Mains leads and the terminals of a fuse holder sit close to one end of a transformer's steel core, and something must keep them off its raw sheet edges. Take the centre of that end face as datum. The core is 28.1 mm deep and 57 mm high. A strap 1.5 mm thick lies on its front, from 0.5 to 12.5 mm in from the end, and the leads bend round that corner too.

Behind, a steel plate crosses the end 15.5 mm back from the datum. Twisted pins stick out of the front strap 22 mm above and below the datum, each taking about 2 mm either side of its centre. The holder's axis is 13.5 mm out from the end face and 14 mm above the datum. The part is fitted before a varnish dip and a 100 °C bake. 20,000 a year.

Nothing here carries load, so a cheap insulating sheet will do: 0.5 mm pressboard, cut as a plain rectangle and folded once. It soaks up the varnish, which sticks it to the strap, so it needs no holes or fasteners.

One flap lies on the front strap and covers its full 12 mm width. The other crosses the end of the core and stops 0.2 mm short of the plate behind. The fold wraps the corner where the leads bend, with a mean radius of 0.75 mm, one and a half sheet thicknesses, so the board does not crack.

Height is 35 mm. The pins leave about 40 mm between them, so the guard slips in without notches. It sits 1 mm above the core's centre, toward the fuse holder. The top and bottom of the end face stay bare.

The model, in FreeCAD:

```python
"""Yoke guard.

The origin is 60 mm inside the core's end face, midway through its depth, and at the guard's
mid-height, 1 mm above the core's centre. +X points out of the end face, -Y to the front, +Z up.
"""

import FreeCAD as App
import Part
from FreeCAD import Vector

CORE_L = 120
SHEETS = 54
STACKED = 0.52  # a sheet with its coat and burr; the stack is built to height, with a sheet more or less if the strip asks it
PIN_INSET = 6.5
STACK = STACKED * SHEETS
PIN_X = CORE_L / 2 - PIN_INSET
STRAP_W = 12
STRAP_T = 1.5
BACK = STACK / 2 + STRAP_T
PLATE_X = PIN_X - STRAP_W / 2
SEAM = 0.2
CARD_T = 0.5
GUARD_H = 35

x, y = CORE_L / 2, BACK  # inner faces of the card


def upright_edges(shape, px, py):
    return [
        e for e in shape.Edges
        if all(abs(v.X - px) < 1e-5 and abs(v.Y - py) < 1e-5 for v in e.Vertexes)
    ]


z = -GUARD_H / 2
profile = Part.makePolygon([
    Vector(PLATE_X, -y - CARD_T, z),
    Vector(x + CARD_T, -y - CARD_T, z),
    Vector(x + CARD_T, BACK - SEAM, z),
    Vector(x, BACK - SEAM, z),
    Vector(x, -y, z),
    Vector(PLATE_X, -y, z),
    Vector(PLATE_X, -y - CARD_T, z),
])
result = Part.Face(profile).extrude(Vector(0, 0, GUARD_H))

# the fold, inside and outside
result = result.makeFillet(CARD_T, upright_edges(result, x, -y))
result = result.makeFillet(2 * CARD_T, upright_edges(result, x + CARD_T, -y - CARD_T))

Part.show(result)
```
